Small barrel rollers let a robot's wheel slide sideways. Each has a soft tread on a hard core, and this is the core.

It must:
- turn freely, without grease, on a fixed steel pin 2.5 mm across;
- run between two plastic cheeks 19 mm apart, and keep the soft tread from rubbing on them;
- carry a TPU tread that is moulded over it, 18 mm long, with an outside diameter of 13 mm in the middle and about 10 mm at the ends;
- keep that tread from creeping off endways under side loads;
- bear 22 N across the pin.

It works indoors, among dust and hair. The yearly need is 30,000.

Thirty thousand plain round parts that run dry on steel suit moulded PA6, and the core can then go straight into the tread's mould.

The skin is 7 mm across in the middle and falls by 1 degree toward both ends. That is the draft for a mould split at the middle, and it also locks the tread, which would have to stretch over the thickest part to come off. The TPU is left 3 mm thick at mid-length, where the barrel is largest.

The core is 18.5 mm long, so a 5.4 mm collar stands 0.25 mm beyond the tread at each end. The collars meet the cheeks, not the TPU, and total end play is 0.5 mm.

A pin from each mould half forms the bore: 2.7 mm in the middle, opening by 0.6 degrees to 2.9 mm at the ends. The steel pin therefore has at least 0.2 mm of play. The thinnest wall, at the collars, is 1.25 mm.

The part in CadQuery (millimetres):

```python
"""Roller core."""

from math import radians, tan
import cadquery as cq

TREAD_L = 18
CORE_D, CORE_L, CORE_END_D, CORE_BORE, BORE_DRAFT = 7, 18.5, 5.4, 2.7, 0.6
DRAFT = 1


def core_line():
    """The core's skin under the tread: drafted from the middle to both ends, which keys the tread."""
    end = CORE_D / 2 - TREAD_L / 2 * tan(radians(DRAFT))
    return [(end, -TREAD_L / 2), (CORE_D / 2, 0), (end, TREAD_L / 2)]


half = [(CORE_END_D / 2, TREAD_L / 2), (CORE_END_D / 2, CORE_L / 2), (CORE_BORE / 2 + CORE_L / 2 * tan(radians(BORE_DRAFT)), CORE_L / 2)]
core = (
    cq.Workplane("XZ")
    .polyline([*core_line(), *half, (CORE_BORE / 2, 0), *[(r, -z) for r, z in half[::-1]]])
    .close()
    .revolve(360, (0, 0, 0), (0, 1, 0))
)

result = core
```
